Design the carrier for one 2.5-inch drive, 69.85 x 100.45 x 15, in a server's hot-swap bay. x runs rearwards from the rack posts, y from the bay's middle, z from the carrier's underside.

- The drive's connector end is at x 139.6; M3 holes in its underside lie 14 and 90.6 from there, 61.72 apart.
- The bay is 71.4 wide. Guides reach in 2.4 from each wall, at z 0 and 17.1. Stops stand at x 141, z 3.6 to 13.5.
- The backplane's face is at x 143.6. Its opening at y 27.8 to 35, up to z 2.2, is there to refuse an inverted carrier; the corner diagonally opposite is closed.
- A moulded front meets the carrier at x 21, with 2.2 mm screws at y ±23, z 8.4. An earth spring of 0.15 mm sheet, 15.4 high, is clamped between them and presses on both bay walls.
- Two 0.75 mm light fibres run under the drive at y -24 and -27.

The connector parts at 25 N. Air must pass the front, radio noise must not. 36,000 a year.

Width decides the material. Bay and drive differ by 1.55 mm, which must hold two walls and all play. Stainless 304, 0.4 thick, uses 0.8 and leaves 0.35 inside and 0.4 outside. Its cut edges need no plating, and 36,000 a year pay for a progressive die. The burrs are brushed off.

The tray is a folded channel, 71 wide and 16.8 high. Four dimples lift the drive 1 mm, so the fibres pass beneath and the screw heads have a recess. The drive's top is then at 16.4. The recesses are 1 mm deep and 4.6 across their flats, which takes M3 wafer heads up to 5 wide and 0.7 high. An ordinary countersunk head, 5.5 x 1.65, would stand 0.5 proud and catch the guides.

The side walls end at x 140.6, 0.4 short of the stops. Two turned-up noses lead the tray onto its guides. One reaches x 150.7 and goes through the backplane's opening; inverted, it strikes the board while the tray is still 7 mm from home.

The front wall is a grid with openings of at most 5 x 5.9 mm, which passes air and shields. It ends 2.7 short of each bay wall; the earth spring bridges these gaps. A 60 x 46 window lightens the floor.

The part in CadQuery (millimetres):

```python
"""Tray."""

import math

import cadquery as cq

THIN, THIN_R = 0.4, 0.4
BACKPLANE_X = 143.6
TRAY_END = 140.6
TRAY_W, TRAY_H = 71, 16.8
TRAY_FLOOR_END, SKI_Y, SKI_W, SKI = 137, 31.4, 5.8, (25, 2.6)  # turned-up noses lead the tray onto its guides
SKI_X = {-1: 138, 1: 148}  # the long one passes the backplane only if the tray is the right way up
DRIVE_END = BACKPLANE_X - 4
DRIVE_HOLES = [(DRIVE_END - x, y * 61.72 / 2) for x in (14, 90.6) for y in (-1, 1)]
DIMPLE_D, DIMPLE_H, DIMPLE_HOLE = 4.6, 1, 3.2
BEZEL_D = 21
BEZEL_Z = TRAY_H / 2
BEZEL_SCREW_Y = 23


def block(xs, width, z):
    """Block of the tray's height, centred on y = 0, with its underside at z."""
    return (
        cq.Workplane(origin=(xs[0], 0, z))
        .box(xs[1] - xs[0], width, TRAY_H, centered=(False, True, False))
    )


def ski(x, y):
    """Runner from the end of the floor to x, with its nose turned up."""
    angle, reach = math.radians(SKI[0]), SKI[1]
    outer = THIN + THIN_R

    def bend(r, a, ahead=0):
        return (
            x + r * math.sin(a) + ahead * math.cos(a),
            outer - r * math.cos(a) + ahead * math.sin(a),
        )

    return (
        cq.Workplane("XZ", origin=(0, y, 0))
        .moveTo(TRAY_FLOOR_END, 0)
        .lineTo(x, 0)
        .threePointArc(bend(outer, angle / 2), bend(outer, angle))
        .lineTo(*bend(outer, angle, reach))
        .lineTo(*bend(THIN_R, angle, reach))
        .lineTo(*bend(THIN_R, angle))
        .threePointArc(bend(THIN_R, angle / 2), (x, THIN))
        .lineTo(TRAY_FLOOR_END, THIN)
        .close()
        .extrude(SKI_W / 2, both=True)
    )


start, half = BEZEL_D + 2, TRAY_W / 2

# floor and sides
tray = (
    block((start, TRAY_FLOOR_END), TRAY_W, 0)
    .edges("|X and <Z").fillet(THIN + THIN_R)
    .cut(
        block((start, TRAY_FLOOR_END), TRAY_W - 2 * THIN, THIN)
        .edges("|X and <Z").fillet(THIN_R)
    )
)

# front
front = (
    block((BEZEL_D, start), 66, 0)
    .edges("|Y and <Z and <X").fillet(THIN + THIN_R)
    .cut(
        block((BEZEL_D + THIN, start), 66, THIN)
        .edges("|Y and <Z and <X").fillet(THIN_R)
    )
)
tray = tray.union(front)

# rear ends of the sides, and skis
for way in (-1, 1):
    wall = (
        cq.Workplane("XZ", origin=(0, way * (half - THIN / 2), 0))
        .polyline([(TRAY_FLOOR_END, 2.6), (TRAY_END, 2.6), (TRAY_END, TRAY_H - 1.6), (TRAY_FLOOR_END, TRAY_H)])
        .close()
        .extrude(THIN / 2, both=True)
    )
    tray = tray.union(wall).union(ski(SKI_X[way], way * SKI_Y))

bezel = cq.Workplane("YZ", origin=(BEZEL_D, 0, BEZEL_Z))
tray = (
    tray
    .cut(bezel.rarray(4.9, 4.6, 8, 3).rect(4.1, 3.8).extrude(2 * THIN))  # the shield against radio noise
    .cut(bezel.rarray(59, 6.7, 2, 2).rect(5, 5.9).extrude(2 * THIN))
    .cut(bezel.rarray(2 * BEZEL_SCREW_Y, 1, 2, 1).circle(2.4 / 2).extrude(2 * THIN))
    .cut(cq.Workplane(origin=(87, 0, 0)).box(60, 46, 2).edges("|Z").fillet(5))
)

# dimples under the drive
dimple = cq.Solid.makeCone(DIMPLE_D / 2 + DIMPLE_H, DIMPLE_D / 2, DIMPLE_H)
dimples = (
    cq.Workplane(origin=(0, 0, THIN))
    .pushPoints(DRIVE_HOLES)
    .eachpoint(lambda loc: dimple.moved(loc))
)
tray = (
    tray
    .union(dimples)
    .cut(dimples.translate((0, 0, -THIN)))
    .cut(cq.Workplane().pushPoints(DRIVE_HOLES).circle(DIMPLE_HOLE / 2).extrude(2 * DIMPLE_H))
)

result = tray
```
